- Counterbalance for the hinged lid of a laboratory instrument. It should lift with about 1.6 N m when the lid is shut and about 0.2 N m when it is open, 100 degrees further. Friction in the hinge does the rest.
- Datum: the hinge axis and the outer face of the fixed right hinge bracket, with the lid shut.
- It lies round a 13 mm pin head. There is room along the pin from 1 to 33.5 mm outside the bracket, where a clip closes it off.
- Fixed end: a 3 mm hole through the 5 mm thick bracket, parallel to the axis, 5.1 mm forward of it and 17.3 mm above.
- Moving end: a 3 mm steel flange of the lid, 23.5 to 26.5 mm outside the bracket. Its notch is 3.6 mm high and open to the rear, where the flange ends 12.5 mm forward of the axis. The notch's upper edge is 10.8 mm above the axis, and its closed end 27 mm forward. The spring must enter from outside.
- 2,000 a year, indoors, under a cover.

A torsion spring fits round the pin that is already there. It is bent from 2.6 mm spring steel wire and blackened.

The torque has to fall by 1.4 N m over 100 degrees, or about 14 N mm per degree. A coil of 9.8 turns on a mean diameter of 19 mm gives 206,000 x 2.6⁴ / (64 x 19 x 9.8) = 790 N mm per radian, or 13.8 per degree. Wound up by 115 degrees with the lid shut, it gives 1.6 N m; with the lid open, 15 degrees remain.

The model shows the spring wound up, with the lid shut. It must not be coiled to that shape, or it would not lift the shut lid at all. Free, its lid leg stands 115 degrees further in the lid's opening direction, which leaves 9.5 turns on a mean diameter of 19.6 mm.

Bending stress is 32 x 1,590 / (π x 2.6³) = 920 MPa, and about 1,020 MPa on the inside of the curve, which calls for spring wire.

The pitch of 2.9 mm leaves 0.3 mm between turns, so they do not rub. The coil is 31 mm long and fits before the clip. One leg hooks 3.5 mm into the bracket. The other runs 24 mm forward, then turns inward through the notch, which it lifts with 1,590 / 24 = 66 N.

The model, in CadQuery:

```python
"""Lid spring, drawn as fitted with the lid shut: wound up by 115 degrees.

X runs outward along the hinge axis, with the bracket's outer face at x = 56.5; Y runs to the rear and Z up.
"""

import math
import cadquery as cq

HEAVY = 3
DECK = 175
HINGE = (177, 196)
LID_SWING = 100
UNDERSIDE = DECK + 1
BRACKET_X = 54
HORN, HORN_R = 18, 4
FRAME = UNDERSIDE + 5
FRAME_HALF = 83
COIL = 19
COIL_WIRE = 2.6
COIL_PITCH = 2.9
COIL_X = 59.3
COIL_LEG = 24


def polar(radius, degrees, about=(0, 0)):
    return about[0] + radius * math.cos(math.radians(degrees)), about[1] + radius * math.sin(math.radians(degrees))


HORN_ANGLE = 180 + math.degrees(math.asin((HINGE[1] - FRAME - HEAVY - HORN_R) / HORN)) - LID_SWING
COIL_WRAP = 10 * 360 + 90 - HORN_ANGLE - math.degrees(math.acos(COIL / 2 / HORN))


def bent_leg(start, corner, end, radius):
    """Two straights at right angles, with a bend between them."""
    u, v = (start - corner).normalized(), (end - corner).normalized()
    a, b = corner + u * radius, corner + v * radius
    middle = corner + (u + v) * (radius * (1 - math.sqrt(0.5)))
    return [cq.Edge.makeLine(start, a), cq.Edge.makeThreePointArc(a, middle, b), cq.Edge.makeLine(b, end)]


def lid_spring_path():
    """From the horn of the bracket, round the pin, to the lid frame's flange."""
    start = 90 - COIL_WRAP
    tip, bend = cq.Vector(COIL_X, *polar(HORN, HORN_ANGLE)), 1.25 * COIL_WIRE
    pin = cq.Plane(origin=(COIL_X, 0, 0), xDir=(0, *polar(1, start)), normal=(1, 0, 0))
    helix = cq.Wire.makeHelix(COIL_PITCH, COIL_PITCH * COIL_WRAP / 360, COIL / 2)
    coil = helix.moved(cq.Location(pin)).Edges()[0]
    elbow = coil.endPoint() - cq.Vector(0, COIL_LEG, 0)
    horn_leg = bent_leg(cq.Vector(BRACKET_X - 1, tip.y, tip.z), tip, coil.startPoint(), bend)
    lid_leg = bent_leg(coil.endPoint(), elbow, cq.Vector(FRAME_HALF - HEAVY - 1, elbow.y, elbow.z), bend)
    return cq.Wire.assembleEdges([*horn_leg, coil, *lid_leg])


path = lid_spring_path()
spring = (
    cq.Workplane("YZ", origin=(BRACKET_X - 1, *polar(HORN, HORN_ANGLE)))
    .circle(COIL_WIRE / 2)
    .sweep(path, transition="transformed")
)

result = spring
```
